A laser melts metal powder onto a workpiece, and this part brings beam, argon and powder together. The datum is the end face of the holder above, which has an M24 × 1.5 thread 18 deep. The beam comes down the axis and needs at least 4 mm clear at the tip, 94 mm below. Argon flows round it. Powder arrives at 1 bar through three hoses with M5 fittings, 10 mm across, and must meet on the beam 13 mm below the tip. A water jacket, a ring of 30 mm bore, is to be brazed on from 0.5 to 24 mm below the datum; its two ports lie opposite each other, 12 below, with water at 4 bar. The tip faces the melt pool's heat and reflected light. 400 a year.

Heat decides the material: copper carries it from the tip up to the water and reflects much of the stray light. The neck is 29.94 across for the jacket. A groove from 6 to 18 mm deep, down to 21 mm diameter, forms the waterway and leaves 2.5 mm of wall to the beam's bore.

That bore steps from 16 to 10 to 5 mm, following the narrowing beam. The tip is 14 mm across and widens as a cone to 54, which gives the heat a broad path.

The powder jets lean 18°. From a port 40 mm down and 21.8 off the axis they meet the beam at 40 + 21.8 / tan 18° = 107 mm, 13 below the tip. The shoulder is square to them, but it is a cone, and the fittings wouldn't seal on it alone: under the sides of their flat 10 mm faces it falls away by 5² × sin 18° / (2 × 21.8) = 0.18 mm, and powder would leak out. So each port has a flat spot face square to its jet, 12 mm across and 0.3 mm deep, which bears the fitting's whole face. It runs out over the shoulder's rim, 0.5 mm beyond the fitting; at 11 mm across it would end right at the rim and leave a feather edge. Each channel is drilled 4.2 mm, the M5 tap size, for 41 mm, and only the last part is a 1.6 mm jet. At the tip about 0.9 mm of copper parts jet and beam bore, so these holes are drilled in a jig.

CAD program (CadQuery, mm):

```python
"""Nozzle."""

import math
import cadquery as cq

NOZZLE_L = 94
INJECTOR_LEAN, INJECTOR_Z, JET_D, STAND_OFF = 18, -40, 1.6, 13  # the three powder jets meet on the beam, this far below the tip
JACKET = (30, 42, 24)
WATER_WAY = (21, -18, -6)

POINT, JIG_POINT = (math.tan(math.radians(90 - angle / 2)) / 2 for angle in (140, 118))  # length of a drill's point, in diameters


def drilled(d, top, bottom, point=POINT):
    """A drilled hole along z, at full diameter from top to bottom, with the drill's point below."""
    return (
        cq.Workplane("XZ")
        .polyline([(0, top), (d / 2, top), (d / 2, bottom), (0, bottom - point * d)])
        .close()
        .revolve(360, (0, 0), (0, 1))
    )


LEAN = math.tan(math.radians(INJECTOR_LEAN))
INJECTOR_R = (NOZZLE_L + STAND_OFF + INJECTOR_Z) * LEAN
PORT_FACE = (12, 0.3)  # diameter and depth of the flat seat under each powder fitting
PORT_RISE = PORT_FACE[1] / math.cos(math.radians(INJECTOR_LEAN))  # of the shoulder above the seats, along the beam
NOZZLE_SHOULDER = [round(INJECTOR_Z + PORT_RISE + (INJECTOR_R - d / 2) * LEAN, 2) for d in (32, 54)]  # square to the jets
BEAM_BORES = ((16, -56), (10, -80), (5, -NOZZLE_L - 2))  # diameter, and the drill's tip

EDGE = 0.5  # lead-in on the outer corners
SPIGOT_R = (JACKET[0] - 0.06) / 2
root, z0, z1 = WATER_WAY
NOZZLE = [
    (0, -NOZZLE_L),
    (7, -NOZZLE_L),
    (27, -48),
    (27, NOZZLE_SHOULDER[1]),
    (16, NOZZLE_SHOULDER[0]),
    (16, -JACKET[2]),
    (SPIGOT_R, -JACKET[2]),
    # water way
    (SPIGOT_R, z0),
    (root / 2, z0),
    (root / 2, z1),
    (SPIGOT_R, z1),
    (SPIGOT_R, -EDGE),
    (SPIGOT_R - EDGE, 0),
    # neck and head
    (10.5, 0),
    (10.5, 3),
    (12 - EDGE, 3),
    (12, 3 + EDGE),
    (12, 14 - EDGE),
    (12 - EDGE, 14),
    (0, 14),
]

nozzle = cq.Workplane("XZ").polyline(NOZZLE).close().revolve(360, (0, 0), (0, 1))

# beam bore
for d, tip in BEAM_BORES:
    nozzle = nozzle.cut(drilled(d, 14.01, tip + POINT * d))

# powder port face, port, channel and jet
injector = (
    cq.Workplane("XY")
    .circle(PORT_FACE[0] / 2)
    .extrude(1)
    .union(cq.Workplane("XY").circle(5 / 2).extrude(-7))
    .union(drilled(4.2, 0, -41, JIG_POINT))
    .union(drilled(JET_D, -41, -41 - 17))
    .rotate((0, 0, 0), (0, 1, 0), INJECTOR_LEAN)
    .translate((INJECTOR_R, 0, INJECTOR_Z))
)
for a in (-20, 100, 220):
    nozzle = nozzle.cut(injector.rotate((0, 0, 0), (0, 0, 1), a))

result = nozzle
```
